The open end of a robot joint's housing needs a cover that keeps dust and splashes out (IP54) and comes off for service. Datum: the housing's end face at z = 0, on the joint's axis.

1. Recess in the housing: 113.6 mm across, floor at z = −3. The floor runs from radius 54 outward; inside that the housing is open, but for the metal under the screws.
2. A soft foam gasket, 2 mm thick, lies on that floor and reaches in to radius 48.9. It needs 25% squeeze, about 40 N in all, and the squeeze must not depend on how hard the screws are tightened.
3. Four M2.5 at radius 53.5, at 45° and every 90° on. Solid metal lies under each, level with the floor, from radius 50 outward and 11.5 mm wide; there the gasket has a notch 6.6 mm wide, from radius 52 outward.
4. A stiff clamping ring, bore 97 mm, lies on the end face up to z = 3. The cover should end flush with it.
5. Number: 9,000 a year.

At 9,000 a year a thin round cover is moulded. PC-ABS is tough enough, since the stiff ring does the clamping.

The rim is 1.5 mm thick and flush with the end face. That leaves 1.5 mm for the 2 mm gasket, which is the 25% squeeze. Under each screw a U-shaped foot, 3.6 × 6 mm and 1.5 mm high, reaches through the notch to the metal. It takes the screw's pull, so overtightening cannot crush the foam further.

The crown is 96.6 mm across, with 0.2 mm of play all round in the ring, and rises 3 mm to its face. It is hollow with a 1.8 mm wall, close to the rim's thickness, so that it cools evenly. The rim is 113.2 mm across and drops into the recess with 0.2 mm of play. A flat 0.7 mm deep on the rim takes the gate, so its stub stays clear of the housing and off the sealing face.

The model, in build123d:

```python
"""Large cap. The housing's end face, z = 0 in the brief, is at z = 62 here."""

from collections import namedtuple
from math import cos, radians, sin
from types import SimpleNamespace
from build123d import *

DOWN = (Align.CENTER, Align.CENTER, Align.MAX)
PITCH = {2: 0.4, 2.5: 0.45, 3: 0.5, 4: 0.7, 5: 0.8, 6: 1, 8: 1.25, 12: 1, 16: 1.5, 32: 1.5}
CLEAR = {2: 2.4, 2.5: 2.9, 3: 3.4, 4: 4.5, 5: 5.5, 6: 6.6, 8: 9}
HEAD = {2: 3.8, 2.5: 4.5, 3: 5.5, 4: 7, 5: 8.5, 6: 10, 8: 13}
Socket = namedtuple("Socket", "ref kind x y angle nets")
SIGNALS = ["CANH", "CANL", "+48V_SAFE"]
LARGE = SimpleNamespace(
    name="Large", r=58, cap_z=65, link_z=-74, branch=64, blend=16, ring_r=48.5, cap_screw_r=53.5,
    room_r=54, branch_room_r=53.5, branch_ring=8.5, ledge=6, web_blend=6, cap_boss_r=3.5,  # housing
    pilot_r=41, pilot=3, link_screw=5, link_screw_r=48.5, link_screw_long=12, link_turn=32, window=0, dowel=5, dowel_long=10, flange=9,  # link face
    tube_bore_r=7, tube_seal=(17, 32, 7), guide=(17, 23, 4), guide_name="6703", liner_r=8,  # cable tube
    race_bore_r=10, race_pitch_r=38, race_pilot_r=42.5, race_r=55, race_z=(-64, -50), roller=4,  # output bearing
    gear=25, cup_z=-59, cup_boss=3, cup_boss_r=20, cup_r=30.5, cup_screw=6, cup_screw_r=15, cup_screw_long=20, cup_screws=8,  # flexspline
    spline_r=42.5, spline_z=(-35, -25), spline_screw=4, spline_screw_r=37.5, spline_screw_long=16, spline_screws=16,  # circular spline
    wave_z=(-35, -26), wave_socket=5, wave_screw=3, wave_screw_r=12.25, wave_screw_long=8,  # wave generator
    split_z=-27, recess_z=-24.5, ledge_z=-17, case_r=44, case_z=21, case_pin=(6, 20),  # cases
    case_screw=4, case_screw_r=50, case_screw_long=40, shell_screw_long=50,  # their screws
    seal=(30, 40, 4), bearing=(30, 42, 7), bearing_name="6806", rear_z=16, flats=28, ring_seat_r=13.5,  # rotor shaft
    stator_r=38, gap_r=24, stack_z=(-11.5, 14.5), winding=4.5, lead_angle=112.5, lead_slot=10, shoulder_r=16.75,  # motor
    brake_z=26, brake_r=36.5, brake=12, disc_r=28, brake_screw=3, brake_screw_r=32.5, brake_screw_long=14, track_r=(15, 22),  # brake and encoders
    post=3, post_r=41, post_flats=5, post_stud=12, board_z=49, board_r=47, notch_r=40, grommet=4,  # drive board
    shaft_sockets=[Socket("J1", "XT30", 22, 10.5, 180, ["GND", "+48V_A"]), Socket("J6", "XT30", 22, -10.5, 180, ["GND", "+48V_B"]), Socket("J8", "GH", 1, 10.3, 0, SIGNALS)],
    branch_sockets=[Socket("J2", "XT30", 11, 22, 0, ["GND", "+48V"]), Socket("J7", "XT30", 11, -22, 0, ["GND", "+48V"]), Socket("J9", "GH", 1, -10.3, 0, SIGNALS)],
    motor_socket=(-26.5, 3), motor_pins=["U", "V", "W", "WINDING", "U", "V", "W", "GND"],  # sockets
    rated=140, peak=204, motor="48 V 660 W 2.1 Nm 13 A", holding=2.5,
    grams=dict(outer=410, inner=265, flex=55, spline=190, wave=160, stator=690, rotor=180, brake=265, disc=40, ring=14, reader=18))
SMALL = SimpleNamespace(
    name="Small", r=39, cap_z=46, link_z=-54, branch=48, blend=11, ring_r=31.5, cap_screw_r=35,
    room_r=35.5, branch_room_r=35, branch_ring=9, ledge=6, web_blend=0, cap_boss_r=3,  # housing
    pilot_r=25, pilot=2, link_screw=3, link_screw_r=30, link_screw_long=8, link_turn=36.5, window=13, dowel=3, dowel_long=8, flange=5.2,  # link face
    tube_bore_r=3.75, tube_seal=(9, 22, 7), guide=(9, 14, 4.5), guide_name="679", liner_r=4.5,  # cable tube
    race_bore_r=5.5, race_pitch_r=22.5, race_pilot_r=25.5, race_r=35, race_z=(-48, -39), roller=2.5,  # output bearing
    gear=14, cup_z=-44.5, cup_boss=2.4, cup_boss_r=11.5, cup_r=17.5, cup_screw=4, cup_screw_r=8.5, cup_screw_long=14, cup_screws=6,  # flexspline
    spline_r=25, spline_z=(-27, -21), spline_screw=2.5, spline_screw_r=22, spline_screw_long=10, spline_screws=12,  # circular spline
    wave_z=(-27.5, -21.5), wave_socket=4, wave_screw=2, wave_screw_r=8, wave_screw_long=6,  # wave generator
    split_z=-24.5, recess_z=-21, ledge_z=-18, case_r=27, case_z=7.5, case_pin=(4, 16),  # cases
    case_screw=3, case_screw_r=32, case_screw_long=25, shell_screw_long=35,  # their screws
    seal=(20, 26, 3), bearing=(20, 27, 4), bearing_name="6704", rear_z=4, flats=18.4, ring_seat_r=9,  # rotor shaft
    stator_r=22.5, gap_r=14, stack_z=(-9.5, 2.5), winding=3, lead_angle=180, lead_slot=8, shoulder_r=11.75,  # motor
    brake_z=10.5, brake_r=20, brake=10, disc_r=14.5, brake_screw=2, brake_screw_r=17.3, brake_screw_long=12, track_r=(10, 13),  # brake and encoders
    post=2.5, post_r=24.6, post_flats=4, post_stud=10, board_z=30.5, board_r=31.5, notch_r=28, grommet=2.5,  # drive board
    shaft_sockets=[Socket("J1", "Nano-Fit", 1, 9, 0, ["GND", "+48V_A"]), Socket("J8", "GH", 9.5, 17, 270, SIGNALS)],
    branch_sockets=[Socket("J2", "XT30", 11, -10.4, 0, ["GND", "+48V"]), Socket("J9", "GH", 20, 7.5, 0, SIGNALS)],
    motor_socket=(-26.5, 0), motor_pins=["WINDING", "U", "V", "W", "GND"],  # sockets
    rated=14, peak=34, motor="48 V 100 W 0.32 Nm 2.5 A", holding=0.35,
    grams=dict(outer=95, inner=62, flex=19, spline=38, wave=38, stator=120, rotor=20, brake=62, disc=8, ring=5, reader=7))
BRANCH_STEP = 0.4
SKIRT_PLAY = 0.3
RING = 3
CAP_WALL = 1.8
CAP_RIM = 1.5
REBATE = 3
REBATE_WALL = 1.2
CAP_SCREW = 2.5
CAP_FOOT = (3.6, 6)
CAP_FOOT_IN = 1.2
CAP_FOOT_CORNER = 0.5
GATE_FLAT = 0.7  # on the cap's rim: the gate's vestige stays clear of the housing, outside the sealing face
LIP = 1
BRAKE_PILOT = 2
READER_PILOT = 1
RING_GAP = 0.5
RING_HUB = 3.4
RING_HIGH = 5.2
BRACKET_FOOT = (7, 20, 3.5)
TUBE_COLLAR = 1
LINER = 4
CORNERS = [45 + 90 * k for k in range(4)]
SHELL_ANGLES, WINDOW_ANGLES = ([a + side for a in CORNERS for side in (-off, off)] for off in (36, 19))
for j in (LARGE, SMALL):
    j.neck_r, j.bore_r, j.rim_z = j.r - BRANCH_STEP, j.race_r + SKIRT_PLAY, j.cap_z - RING
    j.cap_rim_r = j.r - REBATE_WALL - 0.2
    j.gasket_r = (j.cap_screw_r - 4.6, j.cap_rim_r)  # it covers the floor of the rebate, whose wall centres it
    j.front_z = j.recess_z + j.seal[2] + LIP
    j.shaft_z, j.seat_r = j.wave_z[1] - j.wave_socket, j.shoulder_r - 0.75
    j.hub_z = j.wave_z[0] - j.wave_screw - 0.5 - j.tube_seal[2]
    j.spline_angles, j.cup_angles = ([360 / count * k for k in range(count)] for count in (j.spline_screws, j.cup_screws))
    j.link_angles, j.dowel_angle, j.window_d = [a - j.link_turn for a in WINDOW_ANGLES], 90 - j.link_turn, HEAD[j.link_screw] + 0.5
    j.plate_z, j.bracket_x = j.brake_z + BRAKE_PILOT, j.case_r - BRACKET_FOOT[0] / 2
    j.encoder_z = j.brake_z + j.brake - READER_PILOT + RING_GAP
    j.shaft_end_z, j.reader_z = j.encoder_z + RING_HUB, j.encoder_z + RING_HIGH + RING_GAP
    j.guide_z, j.output_ring_z = j.shaft_end_z - j.guide[2], j.shaft_end_z + 0.3
    j.tube_r, j.reader_pilot_r, j.lead_r = j.guide[0] / 2, j.track_r[1] + 1.7, j.stator_r - 2 + j.lead_slot / 2
    j.mouth_z = j.link_z - j.pilot - TUBE_COLLAR
    j.collar_z = j.mouth_z + LINER + 1
Holes = namedtuple("Holes", "face spots d depth kind head fine", defaults=("drill", None, None))


def around(r, angles):
    return [(r * cos(radians(a)), r * sin(radians(a))) for a in angles]


def top(z):
    return Plane.XY.offset(z)


def under(z):
    return Plane((0, 0, z), (1, 0, 0), (0, 0, -1))


def pitch_of(h):
    return h.fine or PITCH.get(h.d)


def pilot_drill(h):
    """Diameter and depth of the drill that goes before a tap or a reamer."""
    if h.kind == "tap":
        return h.d - pitch_of(h), h.depth + 2 * pitch_of(h)
    return (round(h.d, 1) - 0.2, h.depth + 0.6) if h.kind == "ream" else (h.d, h.depth)


def drill(*patterns):
    for h in patterns:
        d, depth = pilot_drill(h)
        with Locations(h.face), Locations(*h.spots):
            Cylinder(h.d / 2, h.depth, align=DOWN, mode=Mode.SUBTRACT)
            if depth > h.depth:
                Cylinder(d / 2, depth, align=DOWN, mode=Mode.SUBTRACT)
            if h.kind == "sunk":
                Cone(0, h.head / 2, h.head / 2, align=DOWN, mode=Mode.SUBTRACT)
            elif h.head:
                Cylinder(h.head[0] / 2, h.head[1], align=DOWN, mode=Mode.SUBTRACT)


def chamfered(points):
    """The corners of an outline; a third number chamfers that corner."""
    out = []
    for before, p, after in zip([points[-1], *points], points, [*points[1:], points[0]]):
        ways = [(Vector(*q[:2]) - Vector(*p[:2])).normalized() * p[2] for q in (before, after)] if len(p) > 2 else [Vector()]
        out += [(p[0] + way.X, p[1] + way.Y) for way in ways]
    return out


def outline(points, plane=Plane.XY, corner=0):
    with BuildSketch(mode=Mode.PRIVATE) as sketch:
        with BuildLine():
            Polyline(*chamfered(points), close=True)
        make_face()
        if corner:
            fillet(sketch.vertices(), corner)
    return plane * sketch.sketch


def turn(points, mode=Mode.ADD):
    revolve(outline(points, Plane.XZ), Axis.Z, mode=mode)


def cap_profile(j):
    crown, rim, low = j.ring_r - 0.2, j.cap_rim_r, j.rim_z - CAP_RIM
    return [(0, j.cap_z - CAP_WALL), (crown - CAP_WALL - 0.1, j.cap_z - CAP_WALL, 0.4), (crown - CAP_WALL + 0.1, low), (rim, low), (rim, j.rim_z),
            (crown, j.rim_z), (crown - 0.1, j.cap_z, 0.5), (0, j.cap_z)]


def cap_foot():
    """A U round the screw; it stands on the floor of the rebate and carries the screw's pull"""
    with BuildPart(mode=Mode.PRIVATE) as foot:
        with BuildSketch() as sketch:
            with Locations((-CAP_FOOT_IN, 0)):
                Rectangle(*CAP_FOOT, align=(Align.MIN, Align.CENTER))
                SlotCenterToCenter(2 * CAP_FOOT_IN, CLEAR[CAP_SCREW], mode=Mode.SUBTRACT)
            tips, _, back = sketch.vertices().group_by(Axis.X)
            fillet(tips + back, CAP_FOOT_CORNER)
        extrude(amount=REBATE - CAP_RIM)
        draft(foot.faces().filter_by(Plane.XY, reverse=True), Plane.XY, 1)
    return foot.part


j = LARGE

foot = cap_foot()
with BuildPart() as part:
    turn(cap_profile(j))
    with Locations(under(j.rim_z - CAP_RIM)), PolarLocations(j.cap_screw_r, 4, CORNERS[0]):
        add(foot)
    split(bisect_by=Plane.YZ.offset(j.cap_rim_r - GATE_FLAT), keep=Keep.BOTTOM)
    drill(Holes(top(j.rim_z), around(j.cap_screw_r, CORNERS), CAP_SCREW + 0.2, CAP_RIM))

result = part.part
```
